Design the flexible tube that drives a pool cleaner. Flow alone must make it snap shut and reopen a few times a second, starting below 1.4 L/s. Its surroundings are at the hose's suction, up to 0.3 bar. Zero is its inlet face.

- Inlet holder: a cup 62.8 mm across and 6 mm deep, then a bore of 41 mm to z = 16. The tube seals here, bears 40 N toward the outlet and is changed by hand. All beyond z = 16 must pass this bore.
- Outlet: a rigid tube, 30 mm outside with a tapered nose, reaches in from z = 150 to z = 128. A rigid ring of 34.7 mm bore clamps the rubber on it from z = 141 to 146. This end floats lengthwise.
- Chamber: at least 58 mm across.

Leaves and grit pass through. Chlorinated water, 10 to 35 °C. 30,000 a year, plus spares.

Fast flow has to pull the walls together, so the passage is flattened to 32 x 16 mm at the waist. At 1.4 L/s the water runs at 3.5 m/s there, and the pressure falls by 6 kPa; in a round 32 mm tube it would fall by 1.5. The lips are 2.0 to 2.2 mm thick behind a stiffer 3 mm nozzle. The starting flow must be confirmed in a tank.

Silicone is soft and bends cold or warm. It is moulded with two side slides that form the folding edges, so the seams lie where the wall hardly bends.

A 6 mm flange takes the 40 N, and two ribs, 0.6 mm proud of the bore, seal it. Five ribs on each flat side hold the outlet open while the waist is shut. The socket is 29.3 mm, tight on the 30 mm tube, with a groove outside for the clamp ring.

The model, in CadQuery:

```python
"""Diaphragm."""

import cadquery as cq

LEAD = 0.5  # lead-in chamfers
RUN = 0.3  # running play, a side
SEAT_R, SEAT_L = 20.5, 16
DIA_L = 150
DIA_FLANGE_R, DIA_FLANGE_T = 29, 6  # carries 40 N of suction while the waist is shut
DIA_SEALS, SEAL_SQUEEZE = (9, 12.5), 0.6
DIA_SECTIONS = [(18, 18, 18, 3), (28, 18, 16.4, 2.8), (42, 18.1, 12.3, 2.5), (56, 18.2, 10.2, 2.2), (72, 18.3, 10.6, 2),
                (86, 18.2, 11.8, 2), (100, 17.4, 13.4, 2), (112, 16.2, 15, 2.2), (122, 16, 16, 2.6)]  # z, half width, half height, wall
DIA_RIBS, DIA_RIB_T, DIA_RIB_FROM = (-8, -4, 0, 4, 8), 1.6, 90
DIA_SOCKET, DIA_COLLAR_R, DIA_BEAD_R = 22, 17.4, 18.2
SOCKET_SQUEEZE = 0.35
RING_Z = 141
RING_W = 5
PIPE_R = 15


def turned(points):
    """A section of (radius, z) revolved about Z."""
    return cq.Workplane("XZ").polyline(points).close().revolve(360, (0, 0, 0), (0, 1, 0))


def diaphragm_waist(inside=False):
    sections = [
        cq.Wire.makeEllipse(half_width - wall * inside, half_height - wall * inside,
                            cq.Vector(0, 0, z), cq.Vector(0, 0, 1), cq.Vector(1, 0, 0))
        for z, half_width, half_height, wall in DIA_SECTIONS
    ]
    return cq.Workplane(obj=cq.Solid.makeLoft(sections))


def diaphragm_passage():
    (first, inlet, _, inlet_wall), (last, outlet, _, outlet_wall) = DIA_SECTIONS[0], DIA_SECTIONS[-1]
    socket = DIA_L - DIA_SOCKET
    mouth = (
        turned([(0, 0), (inlet + 1, 0), (inlet - inlet_wall + 1, DIA_FLANGE_T - 2), (inlet - inlet_wall, first), (0, first)])
        .edges("%CIRCLE").edges("<<Z[-2]").fillet(4)
    )
    pipe_socket = turned([(0, last), (outlet - outlet_wall, last), (outlet - outlet_wall, socket), (PIPE_R - SOCKET_SQUEEZE, socket),
                          (PIPE_R - SOCKET_SQUEEZE, DIA_L - 1), (PIPE_R + LEAD, DIA_L), (0, DIA_L)])
    return diaphragm_waist(inside=True).union(mouth).union(pipe_socket)


def diaphragm_outside():
    (first, inlet, *_), (last, outlet, *_) = DIA_SECTIONS[0], DIA_SECTIONS[-1]
    collar, seal, groove = SEAT_R - RUN, SEAT_R + SEAL_SQUEEZE, (RING_Z - 0.2, RING_Z + RING_W + 0.2)

    # inlet flange, collar and sealing ribs
    flange = (
        turned([(0, 0), (DIA_FLANGE_R, 0), (DIA_FLANGE_R, DIA_FLANGE_T), (collar, DIA_FLANGE_T),
                *[p for z in DIA_SEALS for p in ((collar, z - 1.2), (seal, z - 0.3), (seal, z + 0.3), (collar, z + 1.2))],
                (collar, SEAT_L - 1), (inlet, first), (0, first)])
        .edges("%CIRCLE").edges("<Z").fillet(1.5)
    )

    # outlet collar
    outlet_collar = turned([(0, last), (outlet, last), (DIA_COLLAR_R, last + 5), (DIA_COLLAR_R, groove[0] - 3),
                            (DIA_BEAD_R, groove[0] - 2), (DIA_BEAD_R, groove[0]), (DIA_COLLAR_R, groove[0]),
                            (DIA_COLLAR_R, groove[1]), (DIA_BEAD_R, groove[1]), (DIA_BEAD_R, DIA_L - 2),
                            (DIA_COLLAR_R - 0.5, DIA_L), (0, DIA_L)])

    # they hold the outlet open while the waist is shut
    ribs = (
        cq.Workplane("XY")
        .pushPoints([(x, 0) for x in DIA_RIBS])
        .rect(DIA_RIB_T, 2 * inlet)
        .extrude(DIA_L)
        .intersect(turned([(0, DIA_RIB_FROM), (9, DIA_RIB_FROM), (outlet, DIA_RIB_FROM + 8), (DIA_COLLAR_R - 0.3, last - 8),
                           (DIA_COLLAR_R - 0.3, last + 6), (0, last + 6)]))
    )
    return diaphragm_waist().union(flange).union(outlet_collar).union(ribs)


result = diaphragm_outside().cut(diaphragm_passage())
```
